We need a strip that bears the flat floor of a sprayer's liquid tank where it crosses a frame tube, between the tank's own mounts. The tube is 40 mm square with 4 mm outer corner radii, and 790 mm of it is free between the side rails. Its top lies 3 mm below the tank's underside, which is flat and wider than the tube is long. The strip is glued to the painted top of the tube before the tank is set down on it. Two such places share the load: take 1,500 N on each with the tank full, and three times that over bumps. Paint on both faces must survive years of small movement. Rain, mud and spray liquid get in. We need 400 a year.

The pad has to fill a 3 mm gap and spread the load without rubbing through paint, so I choose EPDM sheet, which stands weather and water-based spray liquid. Sheet of 3 mm fills the gap with no machining. Most glues hold poorly on EPDM, so the strip's underside is roughened and wiped clean, and goes on the clean paint with a contact adhesive made for EPDM.

The tube's flat top is 40 − 2 × 4 = 32 mm wide. A 26 mm strip stays 3 mm inside the rounded corners on each side. Its 760 mm length leaves 15 mm free at each rail.

The area is 26 × 760 = 19,760 mm². A full tank presses with 1,500 / 19,760 = 0.08 MPa, and a bump with 0.23 MPa, which is light for solid rubber.

It is laser cut from sheet: a plain rectangle with 3 mm corner radii, which are less likely to lift than sharp ones. At 400 a year it needs no tool of its own.

The model, in CadQuery:

```python
"""Tank pad. Bears the tank's floor between its mounts."""

import cadquery as cq

FRAME_Z = 340
TANK_T = 2
TANK_FLOOR = 345
TANK_ROOF_HALF = 380

result = (
    cq.Workplane("XY")
    .rect(26, 2 * TANK_ROOF_HALF)
    .extrude(TANK_FLOOR - TANK_T - FRAME_Z)
    .edges("|Z")
    .fillet(3)
)
```
